Handle for a quarter-turn valve, 6,000 a year, used outdoors by one gloved hand: up to 360 N, 250 mm from the shaft. It may reach 340 mm. Datum: the shaft's axis and the top of the notched plate that the handle stands on.

The shaft's 14 mm square stands 21 mm high, with a groove for an M6 set screw at 15 mm, only in the flat on the right as seen from the shaft towards the grip. Two screw heads, 6 mm high and 10 mm across, sit 25 mm out and pass underneath. The plate is 3 mm thick, with a stop slot from 22 to 34.5 mm radius; a lug 6 mm wide and centred 28 mm out must run in it.

The handle carries a latch trigger, a channel 20 mm wide that swings 9 degrees on a 5 mm rivet, 76 mm out and 16 mm up. The trigger's spring, 11 mm outside and 8.2 mm inside, pushes up against the handle 133 mm out and 17 mm up, leaning outwards 9 degrees. It must not fall out.

One sand casting in ductile iron gives the grip, the head, the stop lug and the spring's seat together. It is a tapering channel, 39 mm wide at the head and 21 mm at the tip, open below for the trigger, with its top 28 mm above the plate. The tip is 306.5 mm from the shaft, so a hand centred at 250 mm has iron on both sides.

As cast, the roof is 5 mm thick and the side walls stay over 4 mm, which the iron can fill. The outer edges are rounded for the glove. The channel's two lower lips are rounded to 1.5 mm along the grip too: fingers close on them near the tip, and square lips would dig in there.

Only working faces and the tip, where the gate was, are machined. A 22 mm collar stands on the plate and holds the head 7.5 mm up, clear of the screw heads. The lug is milled to 9 by 6 mm and hangs 2.5 mm into the slot. A pocket 20.8 mm wide guides the trigger, and its roof stops the swing both ways.

The square socket is broached into an undercut. A tapered post, 16 mm long, stands inside the spring and keeps it captive.

The part in CadQuery (millimetres):

```python
"""Lever."""

import cadquery as cq
from math import radians, sqrt, tan

DRAFT, STOCK = 1.5, 2.5  # of the castings
ROOT_R, COVE_R, EDGE_R = 3, 2, 1.5
SQUARE = 14
SQUARE_R = 1
SOCKET_L, PILOT_D, PILOT_L, UNDERCUT_D, UNDERCUT_W = 19.5, 15, 24, 20, 4
LEVER_L, LEVER_H, TIP_W, TIP_Z, TIP_R = 307, 28, 21, 17.5, 7
TIP_X = LEVER_L - 0.5  # where the gate is milled off
HEAD_W, HEAD_POINT, COLLAR_D = 39, 26, 22
HEAD_Z = 7.5
GAP_X, GAP_Z, CHEEK_Z = (12, 41), 12, 6
BELLY_X, BELLY_Z, BELLY_R, CORNER_R, TOP_R = 75, 4, 150, 5, 3
PIVOT_X, PIVOT_Z, SET_SCREW_Z = 76, 16, 15
ROOF_Z, CHANNEL = 23, [(39, 9), (106, 9), (114, 10.5), (130, 10.5), (301, 6)]  # x and half width
CHANNEL_R, LIP_X = 30, 95  # of the bends in its sides, and where the rounding of its lips starts
POCKET_X, POCKET_L, POCKET_W, POCKET_R, STOP_Z = 82, 82, 20.8, 8, 24.5  # guides and stops the trigger
LUG_X, LUG_L, LUG_W, LUG_Z, LUG_ROOT_Z = 28, 9, 6, -2.5, 1  # runs in the plate's slot
SHEET, BEND_R, TRIGGER_W = 2.5, 3.75, 20
SLOPE = 9
FLOOR_DROP = 23
SPRING_X = 56
SPRING_D = 11
SPRING_L = 30
POST_D, POST_TIP_D, POST_L, POST_TILT, SEAT_H = 7, 4.5, 16, 6, 8  # keeps the spring captive
M6 = 6
RIVET_HOLE = 5.2
OUTER_R = BEND_R + SHEET
FLOOR_W = TRIGGER_W - 2 * OUTER_R
TRIGGER_PLACE = cq.Location((PIVOT_X, 0, PIVOT_Z), (0, 1, 0), SLOPE) * cq.Location((0, 0, -FLOOR_DROP))
SPRING_Z = OUTER_R - sqrt(BEND_R**2 - ((SPRING_D - FLOOR_W) / 2)**2)  # cradled by the two bends
SPRING_PLACE = TRIGGER_PLACE * cq.Location((SPRING_X, 0, SPRING_Z))


def both_sides(half):
    return [(x, -y) for x, y in half] + half[::-1]


def rounded(wire, radius, where=lambda corner: True):
    """The outline with the chosen corners rounded."""
    face = cq.Face.makeFromWires(wire)
    return face.fillet2D(radius, [v for v in face.Vertices() if where(v.Center())]).outerWire()


def drafted(wire, depth, draft):
    """Down from the outline, narrowing by the draft angle."""
    end = wire.offset2D(-depth * tan(radians(draft)), "intersection")[0]
    return cq.Workplane(obj=cq.Solid.makeLoft([wire, end.moved(cq.Location((0, 0, -depth)))]))


def square_socket():
    """Broached from a pilot hole into an undercut, where the chips break off and fall free."""
    pilot = cq.Workplane("XY").circle(PILOT_D / 2).extrude(PILOT_L)
    square = cq.Workplane("XY").rect(SQUARE, SQUARE).extrude(SOCKET_L).edges("|Z").fillet(SQUARE_R)
    undercut = cq.Workplane("XY", origin=(0, 0, SOCKET_L)).circle(UNDERCUT_D / 2).extrude(UNDERCUT_W)
    return pilot.union(square).union(undercut)


def lever_casting():
    # A tapering bar with a pointed head, cut away from below
    plan = cq.Wire.makePolygon(
        [(-HEAD_POINT, 0), *both_sides([(HEAD_W / 2 - HEAD_POINT, HEAD_W / 2), (LEVER_L, TIP_W / 2)])],
        close=True,
    )
    plan = rounded(plan, CORNER_R, lambda corner: corner.x < 0)
    plan = rounded(plan, TIP_R, lambda corner: corner.x > LEVER_L - 0.01)
    casting = (
        drafted(plan, LEVER_H, DRAFT)
        .translate((0, 0, LEVER_H))
        .faces(">Z").edges().fillet(TOP_R)
    )
    below = (
        cq.Workplane("XZ", origin=(0, HEAD_W, 0))
        .polyline([
            (-HEAD_POINT, HEAD_Z), (-HEAD_POINT, LUG_Z), (LEVER_L, LUG_Z), (LEVER_L, TIP_Z), (BELLY_X, BELLY_Z),
            (GAP_X[1], CHEEK_Z), (GAP_X[1] - 1, GAP_Z), (GAP_X[0] + 1, GAP_Z), (GAP_X[0], HEAD_Z),
        ])
        .close()
        .extrude(2 * HEAD_W)
        .edges(cq.selectors.NearestToPointSelector((BELLY_X, 0, BELLY_Z))).fillet(BELLY_R)
        .edges(cq.selectors.NearestToPointSelector((GAP_X[0], 0, GAP_Z))).fillet(COVE_R)
    )
    casting = (
        casting.cut(below)
        .edges("not |Y")
        .filter(lambda e: e.BoundingBox().zmax < TIP_Z + 1)
        .filter(lambda e: not GAP_X[0] - 1 < e.Center().x < GAP_X[1] + 1)
        .fillet(EDGE_R)
    )
    # The channel that takes the trigger, narrower where it is milled
    channel = cq.Wire.makePolygon(both_sides(CHANNEL), close=True)
    channel = rounded(channel, CHANNEL_R, lambda corner: GAP_X[1] < corner.x < TIP_X - 10)
    channel = rounded(channel, ROOT_R, lambda corner: not GAP_X[1] < corner.x < TIP_X - 10)
    casting = casting.cut(
        drafted(channel, ROOF_Z, -DRAFT)
        .translate((0, 0, ROOF_Z))
        .faces(">Z").edges().fillet(COVE_R)
    )
    # Its two lower lips are rounded for the fingers, from where the pocket is milled round the tip
    grip = (
        cq.Workplane("XY", origin=(LIP_X, 0, 0))
        .box(LEVER_L, 2 * HEAD_W, 3 * LEVER_H, centered=(False, True, True))
    )
    lip_x, lip_y = [sum(ends) / 2 for ends in zip(*CHANNEL[-2:])]
    lip_z = (BELLY_Z + TIP_Z) / 2
    rounded_grip = (
        casting.intersect(grip)
        .edges(
            cq.selectors.NearestToPointSelector((lip_x, lip_y, lip_z))
            + cq.selectors.NearestToPointSelector((lip_x, -lip_y, lip_z))
        )
        .fillet(EDGE_R)
    )
    casting = casting.cut(grip).union(rounded_grip)
    # Collar and stop lug
    depth = GAP_Z + 1 - LUG_Z + STOCK
    collar = cq.Workplane("XY").circle(COLLAR_D / 2).val()
    lug = rounded(cq.Workplane("XY").rect(LUG_L + 2 * STOCK, LUG_W + 2 * STOCK).val(), ROOT_R)
    casting = (
        casting
        .union(drafted(collar, depth, DRAFT).translate((0, 0, GAP_Z + 1)))
        .union(drafted(lug, depth, DRAFT).translate((LUG_X, 0, GAP_Z + 1)))
        .edges(
            cq.selectors.BoxSelector(
                (-COLLAR_D / 2 - 0.5, -COLLAR_D / 2 - 0.5, HEAD_Z - 0.1),
                (COLLAR_D / 2 + 0.5, COLLAR_D / 2 + 0.5, HEAD_Z + 0.1),
                boundingbox=True,
            )
            + cq.selectors.BoxSelector(
                (LUG_X - LUG_L / 2 - STOCK - 0.5, -LUG_W / 2 - STOCK - 0.5, GAP_Z - 0.1),
                (LUG_X + LUG_L / 2 + STOCK + 0.5, LUG_W / 2 + STOCK + 0.5, GAP_Z + 0.1),
                boundingbox=True,
            )
        )
        .fillet(COVE_R)
    )
    # Seat and post for the spring
    seat_place = SPRING_PLACE * cq.Location((0, 0, SPRING_L))
    post_place = seat_place * cq.Location((0, 0, 0), (0, 1, 0), -POST_TILT) * cq.Location((0, 0, -POST_L))
    seat = cq.Solid.makeCone(SPRING_D / 2 + 1, SPRING_D / 2 + 3, SEAT_H).moved(seat_place)
    post = cq.Solid.makeCone(POST_TIP_D / 2, POST_D / 2, POST_L + 1).moved(post_place)
    return casting.union(cq.Workplane(obj=seat)).union(cq.Workplane(obj=post))


# Tip, lug and collar are faced, and the lug is milled all round
lever = (
    lever_casting()
    .intersect(
        cq.Workplane("XY", origin=(0, 0, LUG_Z))
        .box(2 * TIP_X, 2 * HEAD_W, 2 * LEVER_H, centered=(True, True, False))
    )
    .cut(cq.Workplane("XY").circle(COLLAR_D / 2).extrude(LUG_Z))
    .cut(
        cq.Workplane("XY", origin=(LUG_X, 0, LUG_ROOT_Z))
        .circle(LUG_L + STOCK)
        .rect(LUG_L, LUG_W)
        .extrude(LUG_Z - LUG_ROOT_Z)
    )
    .cut(square_socket())
)
# The trigger's pocket
lever = lever.cut(
    cq.Workplane("XY", origin=(POCKET_X, 0, 0))
    .rect(POCKET_L, POCKET_W)
    .extrude(STOP_Z)
    .edges("|Z").fillet(POCKET_R)
)
# Holes for the rivet and the set screw
lever = (
    lever
    .cut(cq.Workplane("XZ", origin=(PIVOT_X, 0, PIVOT_Z)).circle(RIVET_HOLE / 2).extrude(HEAD_W, both=True))
    .cut(cq.Workplane("XZ", origin=(0, 0, SET_SCREW_Z)).circle(M6 / 2).extrude(HEAD_W))
)

result = lever
```
